- Closes a hole in an actuator's motor cover and holds the plug that the case breathes through.
- Datum: the hole's axis; z = 0 on the cover's outer face.
- Cover: 13 mm hole through a 3 mm wall, widening to 13.3 mm at the inner face; outer boss 20 mm across; 16 mm of free width behind the wall, and more than 15 mm of depth.
- Vent plug: porous disc, 8 mm across and 3 mm thick. Air must pass through it both ways, 134 cm³ in 37 s.
- On the +x side the cover's dome rises about 12 mm, some 6 mm from the boss's edge; the other sides are open to jets of water.
- Fitted by hand from outside, without tools; must stay put under spray.
- -25 to +65 °C outdoors. 20,000 a year.

It has to seal, snap in and grip a disc, so one soft TPE moulding does all three.

The neck is 13.8 mm in a hole that widens from 13 to 13.3 mm, a squeeze all round of 0.4 mm at the wall's outer face and 0.27 mm at its inner face. Behind the wall a 15 mm barb holds it, and the nose tapers to 12 mm so that it can be pushed in by hand. The 20 mm flange covers the boss and has a rounded edge.

The vent plug is pressed into a 7.6 mm bore that ends at the flange, so no jet can strike the disc from above. Air leaves through a slot, 4 mm wide and 1.2 mm high, in the flange's underside. The slot opens only toward +x, where the dome shelters it. The flange keeps 1.8 mm of thickness over the slot. A core pin forms the bore, which widens slightly toward its open end so that the pin can be drawn.

The part in build123d (millimetres):

```python
"""Outlet cap. A flanged plug that snaps into the cover; z = 0 is the flange's underside."""

import math
from build123d import *

def slope(angle):
    return math.tan(math.radians(angle))


OUTLET_D = 20
OUTLET_FLANGE = 3
OUTLET_HOLE = 13
OUTLET_WALL = 3
OUTLET_NOSE = 4
OUTLET_SQUEEZE = 0.4
VENT_D = 8
VENT_SQUEEZE = 0.2
VENT_SLOT = (4, 1.2)
UP = (Align.CENTER, Align.CENTER, Align.MIN)
CUT = Mode.SUBTRACT


def post(places, d, z0, z1, angle=0, mode=Mode.ADD):
    """Round bosses or holes of diameter d at z0, which narrow by the draft angle toward z1."""
    end = d - 2 * abs(z1 - z0) * slope(angle)
    low, high = (d, end) if z1 > z0 else (end, d)
    with Locations(*[(x, y, min(z0, z1)) for x, y in places]):
        if angle:
            Cone(low / 2, high / 2, abs(z1 - z0), align=UP, mode=mode)
        else:
            Cylinder(d / 2, abs(z1 - z0), align=UP, mode=mode)


def turned(points, mode=Mode.ADD):
    """Revolves a section of (radius, z) corners about the z axis."""
    with BuildSketch(Plane.XZ, mode=Mode.PRIVATE) as section:
        Polygon(*points, align=None)
    revolve(section.sketch, Axis.Z, mode=mode)


def edges_at(part, z):
    return part.edges().filter_by(lambda e: abs(e.bounding_box().min.Z - z) < 0.01 and abs(e.bounding_box().max.Z - z) < 0.01)


ORIGIN = [(0, 0)]

neck, end = OUTLET_HOLE / 2 + OUTLET_SQUEEZE, -OUTLET_WALL - OUTLET_NOSE
with BuildPart() as cap:
    post(ORIGIN, OUTLET_D, 0, OUTLET_FLANGE)
    fillet(edges_at(cap.part, OUTLET_FLANGE), 1)
    turned([(0, 0), (neck, 0), (neck, -OUTLET_WALL), (neck + 0.6, -OUTLET_WALL), (neck + 0.6, -OUTLET_WALL - 0.8), (neck - 0.9, end), (0, end)])
    # The case breathes through the vent plug in the bore, and a slot under the flange that opens toward +x, where the cover's dome stands
    post(ORIGIN, VENT_D - 2 * VENT_SQUEEZE, 0, end, -0.5, CUT)
    with Locations((1 - VENT_D / 2, 0)):
        Box(OUTLET_D, *VENT_SLOT, align=(Align.MIN, Align.CENTER, Align.MIN), mode=CUT)

result = cap.part
```
